This rod carries the pull of the balancer's springs to the robot's arm. It is always in tension, between 7 and 24 kN, and changes with every movement.

At the front, an eye with an M24 thread 48 mm deep seats against the rod. At the rear, a disc pushed by the springs seats 515 mm behind the eye's face. The disc has a 24.5 mm hole through 22 mm of steel, with a pocket 50 mm wide and 13 mm deep in front that centres it on the rod. An M24 lock nut, 24 mm high, goes behind it.

In between, the rod slides 200 mm through a 50 mm bronze bore and a wiper seal, in a dusty welding cell. We build 1,000 balancers a year, one rod in each.

The middle of this part exists as a stock product: hardened, ground and chromed shafting. I use it at 49.96 mm, which runs in the bronze bore, keeps the wiper alive and centres the disc in its pocket. Only the ends are machined.

Each end is turned down to an M24 thread, and the full shaft leaves a broad shoulder for the eye and the disc to seat on, 515 mm apart. The front thread enters the eye by 42 mm, with 36 mm of it threaded: one and a half diameters. It goes in with thread locker, as it has no lock nut to keep it from working loose. The rear end is 48 mm long and passes disc and nut with 2 mm to spare.

Between thread and shoulder lies a 6 mm relief of 19.5 mm diameter, so the threads run out and both parts seat fully. It is the weakest section: 24,000 / 299 mm² = 80 MPa.

That pull swings by ±8.5 kN, or ±28 MPa, and in a sharp corner of the relief a crack would start. So each of these corners has a radius of 1 mm. The steel there sees about 2.5 times the swing, ±70 MPa, which the shafting's soft core bears for good. At the shoulders the radii reach 21.5 mm across: they clear the disc's hole, and need no more than the usual countersink at the mouth of the eye's thread.

CAD program (build123d, mm):

```python
"""Balancer rod."""

import math
from collections import namedtuple
from build123d import *

Round = namedtuple("Round", "u v r")  # an arc of an outline, by its centre; hollow if r is negative


def polar(radius, angle, about=(0, 0)):
    return about[0] + radius * math.cos(math.radians(angle)), about[1] + radius * math.sin(math.radians(angle))


CENTRE = (0, 0)
LEAD_IN = 0.8
SLIP = 0.04  # comes off a spigot
ROD_D = 50
ROD_LENGTH = 515
FEATURES = []


def enter(kind, **sizes):
    FEATURES.append(dict(kind=kind, **sizes))


def spot(side, height, at=CENTRE):
    k = "XYZ".index(side[-1])
    return Vector(*at[:k], height, *at[k:])


def way(side):
    return spot(side, -1 if side[0] == "-" else 1)


def on(side, height, at=CENTRE, turn=0):
    """The place on a face whose z looks toward that side."""
    return Plane(spot(side, height, at), spot(side, 0, polar(1, turn)), way(side)).location


def outline(points, inset=0):
    """A sketch inside corners (u, v, radius) and Rounds, listed anticlockwise, drawn in by inset."""
    radii = [p.r if isinstance(p, Round) else 0 for p in points]
    headings = [math.atan2(b[1] - a[1], b[0] - a[0]) + math.asin((ra - rb) / math.dist(a[:2], b[:2]))
                for a, b, ra, rb in zip(points, points[1:] + points[:1], radii, radii[1:] + radii[:1]) if a is not b]
    arcs = []
    for k, after in enumerate(headings):
        point, before = points[k], headings[k - 1]
        if isinstance(point, Round):
            turn, radius, centre = (after - before) % math.copysign(math.tau, point.r), point.r - inset, point[:2]
        else:
            turn = math.remainder(after - before, math.tau)
            sign = math.copysign(1, turn)
            radius = sign * max(point[2] - sign * inset, 0) if point[2:] and point[2] else 0
            centre = polar((inset + radius) / math.cos(turn / 2), math.degrees(before + turn / 2) + 90, point)
        arcs.append([polar(radius, math.degrees(before + turn * f) - 90, centre) for f in (0, 0.5, 1)])
    with BuildSketch() as sketch:
        if arcs:
            with BuildLine():
                for arc, following in zip(arcs, arcs[1:] + arcs[:1]):
                    if arc[0] != arc[2]:
                        ThreePointArc(*arc)
                    Line(arc[2], following[0])
            make_face()
        else:
            with Locations(points[0][:2]):
                Circle(points[0].r - inset)
    return sketch.sketch


def spun(side, points, at=CENTRE, mode=Mode.ADD):
    """A half section (radius, height, corner radius), revolved about an axis through at."""
    place = on("+" + side[-1], 0, at, 90)
    revolve(place * (Plane.XZ * outline(points)), Axis(place.position, way(side[-1])), mode=mode)


def steps(start, *lands):
    """A stepped profile of (diameter, z) points, from lands (diameter, up to z)."""
    return [p for (d, end), begin in zip(lands, (start, *(z for _, z in lands))) for p in ((d, begin), (d, end))]


def turned(outside, inside=None, edge=0.5, root=0):
    """A round body about z from its outer and inner profile; square outside corners are chamfered, and hollow ones get the root radius."""
    inner = inside or [(0, outside[0][1]), (0, outside[-1][1])]
    corners = [Vector(d / 2, z) for d, z in outside + inner[::-1]]
    section = []
    for before, corner, after in zip(corners[-1:] + corners, corners, corners[1:] + corners[:1]):
        a, b = corner - before, after - corner
        size = min(edge, 0.4 * a.length, 0.4 * b.length)
        bend = a.normalized().cross(b.normalized()).Z
        square = corner.X > 0 and size > 0.1 and bend > 0.99
        points = [corner - a.normalized() * size, corner + b.normalized() * size] if square else [corner]
        section += [(p.X, p.Y, root if bend < -0.99 else 0) for p in points]
    enter("turned", section=[p[:2] for p in section], root=root)
    spun("Z", section)


ROD_THREADS = [(-42, -6), (ROD_LENGTH + 6, ROD_LENGTH + 48)]
RELIEF_ROOT = 1  # in the corners of both reliefs, where the swinging pull would start a crack

(a, b), (c, d) = ROD_THREADS
with BuildPart() as rod:
    turned(steps(a, (24, b), (19.5, 0), (ROD_D - SLIP, ROD_LENGTH), (19.5, c), (24, d)), edge=LEAD_IN, root=RELIEF_ROOT)

result = rod.part
```
